Where the telescoping camera mast of a bomb disposal robot leaves its fixed tube, this part guides it. The fixed tube is 45 mm square with 2 mm walls; the sliding one is 34 mm square with its corners rounded to 3 mm, hard anodised aluminium, travels 600 mm at 25 mm/s without lubrication and presses sideways with about 200 N when fully raised. Two M4 screws in opposite walls, centred 10 mm below the fixed tube's mouth, hold the part, their tips ending 18.5 mm from the mast's axis; rain and grit reach it, and 60 a year are wanted.

Running dry on anodised aluminium calls for a plastic that slides well and hardly swells in rain. I mill the collar from acetal plate, since 60 a year pay for no mould.

Its body is 40.7 mm square and 20 mm deep, 0.15 mm a side smaller than the fixed tube's inside, because drawn tube varies. A 4 mm flange as wide as the tube rests on the mouth and stops it from being pushed in. The 34.5 mm bore gives the mast 0.25 mm of play a side. Over 24 mm of guide and the 28 mm flat between the mast's rounded corners, 200 N is only about 0.3 MPa.

The walls come to 3.1 mm. The screw tips enter cross-drilled 4.5 mm holes by 1.85 mm, which keeps the collar from being drawn out, and they end 1.5 mm short of the sliding tube.

The part in build123d (millimetres):

```python
"""Mast collar."""

from build123d import *

X, Y, Z = Vector(1, 0, 0), Vector(0, 1, 0), Vector(0, 0, 1)
STANDING = (Align.CENTER, Align.CENTER, Align.MIN)
CUT = Mode.SUBTRACT


def frame(at, axis=Z, across=None):
    """A place whose z points along axis."""
    across = across or (Y if abs(Vector(axis).X) > 0.9 else X)
    return Plane(origin=at, x_dir=across, z_dir=axis).location


def grid(xs, ys, zs):
    return [Vector(x, y, z) for x in xs for y in ys for z in zs]


def both(half, middle=0):
    return (middle - half, middle + half)


CLEAR = {3: 3.4, 4: 4.5, 5: 5.5, 6: 6.6, 8: 9, 10: 11, 12: 13}
TUBE_PLAY = 0.15
GUIDE_PLAY = 0.25
MAST_TUBES = (50, 45, 34)
MAST_WALL = 2


def block(x0, x1, y0, y1, z0, z1, radius=0, along=Axis.Z, mode=Mode.ADD):
    """A box between limits, with the edges along one axis rounded."""
    with BuildPart(mode=Mode.PRIVATE) as box:
        with Locations(((x0 + x1) / 2, (y0 + y1) / 2, (z0 + z1) / 2)):
            Box(abs(x1 - x0), abs(y1 - y0), abs(z1 - z0))
        if radius:
            fillet(box.edges().filter_by(along), radius)
    add(box.part, mode=mode)


def boss(points, way, d, length, mode=Mode.ADD):
    with Locations(*[frame(p, way) for p in points]):
        Cylinder(d / 2, length, align=STANDING, mode=mode)


def drill(points, way, d, depth):
    boss(points, way, d, depth, CUT)


outer = MAST_TUBES[1]
wall = MAST_WALL
inner = MAST_TUBES[2]
screws = [0]

with BuildPart() as collar:
    block(*both(outer / 2), *both(outer / 2), 0, 4, 3)
    block(*both(outer / 2 - wall - TUBE_PLAY), *both(outer / 2 - wall - TUBE_PLAY), -20, 0, 2)
    block(*both(inner / 2 + GUIDE_PLAY), *both(inner / 2 + GUIDE_PLAY), -20, 4, 2.6, mode=CUT)
    drill(grid(screws, [-outer / 2], [-10]), Y, CLEAR[4], outer)

result = collar.part
```
